- Sits in the inlet bore of a gas flow controller and forces a small, steady share of the flow through a sensor tube beside it.
- Share wanted: one part in about 145 (125 to 165 allowed). The tube has 0.5 mm bore and is 78 mm long. Flow must be laminar.
- Datum: the bore's shoulder, z toward the inlet, mm. Bore 12.0 up to z 28, then 12.9. Behind the shoulder: M8×1 thread 7.5 long, then a 7 duct to the valve, which takes all the gas.
- Sensor taps, 2 wide, enter the bore's side at z 7 and z 31.
- The inlet fitting ends at z 35.8. A screen, 8 across and 1.5 thick, sits in that end and mustn't fall out.
- Comes out through the inlet for cleaning, with hand tools.
- Silicon tetrachloride, vacuum to 34 bar. 3,000 a year.

One ring gap does the splitting, so there is a single smooth passage to clean. A land of 11.46 mm in the 12 mm bore leaves 0.27 mm. Over the 21 mm from its mouth to the tap at z 7, πDh³/12L is about 146 times the tube's πd⁴/128L.

The gap must stay even, so an 11.95 mm collar pilots the plug and seats on the shoulder. Its 0.025 mm of possible offset changes the gap's flow by only 1.3%. Thread, collar and land are turned in one chucking from 316L, then electropolished.

Past the land, gas enters a 4 mm long neck, goes through a 3 mm cross hole and leaves by a 4 mm bore in the stud. The 8 mm nose ends 1 mm short of the fitting, so a 1.5 mm thick screen can't leave its seat. A 4 mm hexagon socket in the nose takes the key.

The model, in FreeCAD:

```python
"""Bypass plug. z = 0 is the face that seats on the body's shoulder."""

import math
import FreeCAD as App
import Part
from FreeCAD import Vector

M8_FINE = (8, 1, 7)
POINT = 140  # drill point
BODY_L = 76.2
SPOT_DEEP = 0.4
SEAT_X = BODY_L / 2 - SPOT_DEEP
BYPASS_D, ENTRY_X, SHOULDER_X = 12, 20, -8  # the bypass's bore, from the end of the inlet's tap drill to its shoulder
STUD_L = 9.9  # as the SAE J1926 stud of size 6
BYPASS_GAP, PLUG_PLAY = 0.27, 0.05
PLUG_STUD, PLUG_COLLAR, PLUG_NECK, PLUG_CORE = 6, 1.5, 4, 8
PLUG_BORE, PLUG_CROSS, PLUG_KEY = 4, 3, 4  # the gas leaves through neck and stud
SCREEN_ROOM = 1  # the plug's nose keeps the screen in its seat
PLUG_LAND = ENTRY_X - SHOULDER_X
PLUG_L = SEAT_X - STUD_L - SCREEN_ROOM - SHOULDER_X
PLUG_CROSS_Z = PLUG_COLLAR + PLUG_NECK / 2
X, Y, Z = Vector(1, 0, 0), Vector(0, 1, 0), Vector(0, 0, 1)


def half_section(points):
    """The face that a turned piece is revolved from: (radius, z) corners."""
    corners = [Vector(r, 0, z) for r, z in points]
    return Part.Face(Part.makePolygon(corners + corners[:1]))


def cone_of(d):
    return d / 2 / math.tan(math.radians(POINT / 2))


def drilled(d, depth):
    """A hole down from z = 0 that ends in the drill's point."""
    points = [(0, 0), (d / 2, 0), (d / 2, -depth), (0, -depth - cone_of(d))]
    return half_section(points).revolve(Vector(), Z, 360)


def stud(thread, start, end, relief):
    """Corners of a male thread, from its shoulder at start to its end: relief, crest, chamfer."""
    way, crest, root = math.copysign(1, end - start), thread[0] / 2, round(thread[0] / 2 - 0.7 * thread[1], 2)
    return [(root, start), (root, start + way * relief), (crest, start + way * (relief + crest - root)), (crest, end - way * (crest - root)), (root, end)]


def key_socket(af, deep):
    """A broached hexagon down from z = 0, in a hole 1 deeper."""
    r = (af / 2 + 0.02) / math.cos(math.radians(30))
    corners = [Vector(r * math.cos(math.radians(a)), r * math.sin(math.radians(a)), 0) for a in range(0, 360, 60)]
    hexagon = Part.Face(Part.makePolygon(corners + corners[:1])).extrude(Vector(0, 0, -deep))
    return drilled(af, deep + 1).fuse(hexagon).removeSplitter()


COLLAR_R, PLUG_R = (BYPASS_D - PLUG_PLAY) / 2, BYPASS_D / 2 - BYPASS_GAP
PLUG_FOOT = [*stud(M8_FINE, 0, -PLUG_STUD, 1.5)[::-1], (COLLAR_R - 0.3, 0), (COLLAR_R, 0.3), (COLLAR_R, PLUG_COLLAR)]
PLUG_WAIST = [(PLUG_CORE / 2, PLUG_COLLAR), (PLUG_CORE / 2, PLUG_COLLAR + PLUG_NECK), (PLUG_R, PLUG_COLLAR + PLUG_NECK)]
PLUG_NOSE = [(PLUG_R, PLUG_LAND), (PLUG_CORE / 2, PLUG_LAND + PLUG_R - PLUG_CORE / 2), (PLUG_CORE / 2, PLUG_L - 0.3), (PLUG_CORE / 2 - 0.3, PLUG_L)]
PLUG_DRILL = PLUG_STUD + PLUG_COLLAR + PLUG_NECK

plug = half_section([(0, -PLUG_STUD), *PLUG_FOOT, *PLUG_WAIST, *PLUG_NOSE, (0, PLUG_L)]).revolve(Vector(), Z, 360)
bore = drilled(PLUG_BORE, PLUG_DRILL).rotated(Vector(), X, 180).translated(Vector(0, 0, -PLUG_STUD))
cross = Part.makeCylinder(PLUG_CROSS / 2, BYPASS_D, Vector(0, -BYPASS_D / 2, PLUG_CROSS_Z), Y)
key = key_socket(PLUG_KEY, PLUG_KEY).translated(Vector(0, 0, PLUG_L))

result = plug.cut(bore).cut(cross).cut(key)
Part.show(result)
```
